Each rotor of a small quadcopter turns on one of these, 200,000 a year. With heights from the shell joint, a plastic gear is pressed on between -12 and -7.75 mm, two ball bearings of 2 mm bore sit from -7.7 to -5.2 and from 6 to 8.5 mm, and a plastic driver that reaches up to 23 mm is pressed on above them and must leave room for a screw from the top down to 18.2 mm. The gear goes on first, the shaft then enters both bearings from below, and 6 mN m passes from gear to driver in dry outdoor air.

The order of assembly shapes this shaft. Plastic on smooth steel would slip, so both ends are knurled, but the upper knurl has to pass through two 2 mm bearings. I therefore step the top 4 mm down to 1.7 mm. The lower knurl, also 4 mm long, keeps the full diameter, as it never enters a bearing.

The shaft is 28.5 mm long and ends at 16.5 mm, clear of the screw. Torsion in the stem is 16 × 6 / (π × 1.7³) = 6 MPa, which is little for steel, so it needs no hardening. Stainless 304 needs no plating that would spoil the fit.

At this volume it is headed from drawn wire with almost no waste, and only the part between the knurls is ground, to 1.99 mm for an easy fit in the bearings. Small tapers at both ends start the presses.

The model, in CadQuery:

```python
"""Rotor shaft."""

import cadquery as cq

SHAFT_D, SHAFT_Z, SHAFT_L, KNURL_L = 2, -12, 28.5, 4
STEM_D, STEM_Z = 1.7, SHAFT_Z + SHAFT_L - KNURL_L  # the shaft's upper end is thinner, so that its knurl passes the bearings


def shaft_profile(stock=0.0):
    """Half the shaft's section, with stock on the part that is ground for the bearings."""
    r, stem, top = (SHAFT_D - 0.01) / 2, STEM_D / 2, SHAFT_Z + SHAFT_L
    journal = [(r, SHAFT_Z + KNURL_L), (r + stock, SHAFT_Z + KNURL_L + 0.1)] if stock else []
    return [(0, SHAFT_Z), (r - 0.15, SHAFT_Z), (r, SHAFT_Z + 0.3), *journal, (r + stock, STEM_Z - 0.3), (stem, STEM_Z), (stem, top - 0.3), (stem - 0.15, top), (0, top)]


# knurled under the gear and under the drive dog
shaft = cq.Workplane("XZ").polyline(shaft_profile()).close().revolve(360, (0, 0), (0, 1))

result = shaft
```
